Each joint of a robot has three of these planet gears, 4,500 a year in all. The planet runs between a 13-tooth sun (shift +0.5) and a fixed 65-tooth ring (shift +0.6, root diameter 48.1 mm), both of module 0.7 and 20° pressure angle, with its axis 14 mm from theirs. It turns on a 5 mm hardened pin through a needle cage that is 8 mm over the needles and 10 mm long, between two washers 10.1 mm apart. At peak the pin carries 1.33 kN, half of it from each mesh. The gears are greased for life, and the whole joint may have no more than 15 arcmin of backlash; sun and ring teeth are already thinned by 0.016 mm.

Ring and sun leave (65 − 13) / 2 = 26 teeth, and a shift of +0.05 brings both meshes to the 14 mm centres. A separate outer race would only take steel from the gear, so the needles run directly in it. That calls for 16MnCr5, case hardened to 60 HRC, with the bore ground to 8.01 mm. About 4.3 mm of steel remains between bore and tooth roots. The blank is turned, the teeth are hobbed with 0.05 mm of stock on each flank, and after hardening the flanks are ground to the drawn form. Each tooth is thinned by 0.016 mm for running clearance. With equally thinned partners that costs 0.032 / 14 rad, or 8 arcmin, about half of what the joint may have. The needles' play and the joint's input stage take some 5.5 arcmin more. The last 1.5 arcmin are used up if the planet's teeth come out 0.006 mm thinner still, and hardening alone can move them by 0.01 mm or more, so flanks left as hardened would not do. The 10 mm width leaves 0.1 mm of float, and both faces are ground because they rub on the washers. A 19.6 mm tip circle clears the ring's roots by 0.25 mm.

The model, in CadQuery:

```python
"""Output planet."""

from math import acos, cos, degrees, pi, radians, sin, tan
import cadquery as cq

RACE_PLAY = 0.01  # G6 bores over needle cages

# K5x8x10
NEEDLES_OUTSIDE = 8
NEEDLES_WIDTH = 10

PRESSURE_ANGLE = 20
OUTPUT_THINNING = 0.016  # off each tooth
MODULE = 0.7
TEETH = 26
SHIFT = 0.05
TIP_D = 19.6


def polar(r, angle):
    return r * cos(radians(angle)), r * sin(radians(angle))


def spaced(count, first=0):
    return [first + k * 360 / count for k in range(count)]


def sleeve(outside_d, bore, length, chamfer_size):
    """A plain ring with all four edges chamfered."""
    return (
        cq.Workplane("XY")
        .circle(outside_d / 2)
        .circle(bore / 2)
        .extrude(length)
        .faces("<Z or >Z")
        .edges()
        .chamfer(chamfer_size)
    )


def tooth_form(inner_d, outer_d, thinning, steps=4):
    """One involute flank as (radius, angle off the tooth's middle); root and crest are rounded beyond its ends."""
    alpha = radians(PRESSURE_ANGLE)
    base = MODULE * TEETH / 2 * cos(alpha)
    half = (pi / 2 + 2 * SHIFT * tan(alpha) - thinning / MODULE) / TEETH + tan(alpha) - alpha
    first, last = max(base, inner_d / 2 + 0.2 * MODULE), outer_d / 2 - 0.2 * MODULE
    radii = [first + (last - first) * (k / steps) ** 1.5 for k in range(steps + 1)]
    return [(r, degrees(half - tan(acos(base / r)) + acos(base / r))) for r in radii]


def toothed(plane, inner_d, outer_d, thinning):
    """A toothed outline with one tooth on +x."""
    flank = tooth_form(inner_d, outer_d, thinning)
    (low, wide), (high, narrow), step = flank[0], flank[-1], 360 / TEETH
    outline = plane.moveTo(*polar(low, -wide))
    for a in spaced(TEETH):
        outline = (
            outline.spline([polar(r, a - off) for r, off in flank[1:]], includeCurrent=True)
            .threePointArc(polar(outer_d / 2, a), polar(high, a + narrow))
            .spline([polar(r, a + off) for r, off in flank[-2::-1]], includeCurrent=True)
            .threePointArc(polar(inner_d / 2, a + step / 2), polar(low, a + step - wide))
        )
    return outline.close()


OUTPUT_RACE_D = NEEDLES_OUTSIDE + RACE_PLAY
ROOT_D = MODULE * (TEETH + 2 * SHIFT - 2.5)

blank = sleeve(TIP_D, OUTPUT_RACE_D, NEEDLES_WIDTH, 0.2)

# What hobbing and grinding leave of a blank; the blank's own diameter forms the tips.
# Drawn as finished: the flanks are ground to this form after hardening
teeth = toothed(
    cq.Workplane("XY", origin=(0, 0, -1)), ROOT_D, TIP_D + MODULE / 2, OUTPUT_THINNING
).extrude(NEEDLES_WIDTH + 2)

result = blank.intersect(teeth)
```
